Needed at 200,000 a year, this gear turns the wheel axle of a floor robot at 64 rpm, four times slower than the 16-tooth nylon pinion that drives it (module 0.5, 20° pressure angle, 20 mm from the axle). Along the axle from the gearbox's middle plane, the pinion spans 2.0 to 7.8 mm, a 13.5 mm worm wheel beside it spans -2 to 2, the bearing faces stand at -8.0 and 8.0, and a 7 mm collar on the 4 mm knurled steel axle fills -7.8 to -6.3. The gear must pass a peak torque of 0.25 N·m to the axle, inside a greased housing of 17.3 mm radius.

A 4:1 step from 16 teeth needs 64, with a pitch diameter of 32 mm. I mould the gear in acetal, which runs well against a nylon pinion.

The teeth span 2.8 to 7.4 mm, so they stay 0.8 mm clear of the worm wheel. At peak torque the tooth force is 250/16 = 15.6 N, or about 16 MPa at the root over the 4.6 mm face.

The hub is much longer than the teeth. It runs from the collar at -6.3 to 7.8, so gear and collar together set the axle's end play at 0.4 mm without spacers. Its 3.92 mm bore is pressed over the knurl, and chamfers at both ends start the axle straight.

A 1.8 mm web joins hub and rim, close to the rim's 1.6 mm, so the gear shrinks evenly and stays round. Three pin gates, evenly spaced on the web, fill the rim alike and leave every tooth free of a gate. Their stubs lie in the 1.4 mm recess beside the web, because the hub's ends must stay flat: one seats on the collar, and the other runs 0.2 mm from the bearing.

The model, in CadQuery:

```python
"""Final gear."""

import math
import cadquery as cq

FINE_DRAFT, LEAD_IN = 0.6, 0.3
MODULE, PRESSURE_ANGLE, THINNING = 0.5, 20, 0.04
WORM_LEAD = math.pi * MODULE
FINAL_TEETH = 64
AXLE_D = 4
AXLE_COLLAR = (7, 1.5)
GEAR_HALF = 7.8


def polar(radius, angle):
    return radius * math.cos(math.radians(angle)), radius * math.sin(math.radians(angle))


def post(diameter, start, end, angle=FINE_DRAFT):
    """A round post on the axis from start to end, where it is narrower by the draft angle."""
    radius = diameter / 2
    end_radius = radius - abs(end - start) * math.tan(math.radians(angle))
    return (
        cq.Workplane("XZ")
        .polyline([(0, start), (radius, start), (end_radius, end), (0, end)])
        .close()
        .revolve(360, (0, 0, 0), (0, 1, 0))
    )


def gear(teeth, start, end, thinning=THINNING):
    """Involute teeth, the first one on +x."""
    pitch, alpha = MODULE * teeth / 2, math.radians(PRESSURE_ANGLE)
    base, root, tip = pitch * math.cos(alpha), pitch - 1.25 * MODULE, pitch + MODULE
    radii = (root, pitch, tip)
    lean = [math.acos(base / r) for r in radii]
    half = [math.degrees((WORM_LEAD / 2 - thinning) / (2 * pitch) + math.tan(alpha) - alpha - math.tan(a) + a) for a in lean]
    outline = cq.Workplane("XY", origin=(0, 0, start)).moveTo(*polar(root, -half[0]))
    for k in range(teeth):
        middle = k * 360 / teeth
        if k:
            outline = outline.lineTo(*polar(root, middle - half[0]))
        outline = (
            outline.threePointArc(polar(pitch, middle - half[1]), polar(tip, middle - half[2]))
            .lineTo(*polar(tip, middle + half[2]))
            .threePointArc(polar(pitch, middle + half[1]), polar(root, middle + half[0]))
        )
    return outline.close().extrude(end - start)


rim, foot = MODULE * FINAL_TEETH / 2 - 2.2, AXLE_COLLAR[1] - GEAR_HALF
result = (
    gear(FINAL_TEETH, 2.8, GEAR_HALF - 0.4)
    .cut(post(2 * rim, 2.8, 4.2, 3))
    .cut(post(2 * rim, GEAR_HALF - 0.4, 6, 3))
    .union(post(7.6, 4.2, foot))
    .union(post(7.6, 6, GEAR_HALF))
    .faces(">Z")
    .workplane(origin=(0, 0, GEAR_HALF))
    .hole(AXLE_D - 0.08)
    .edges("%CIRCLE")
    .edges(cq.selectors.RadiusNthSelector(0))
    .chamfer(LEAD_IN)
)
```
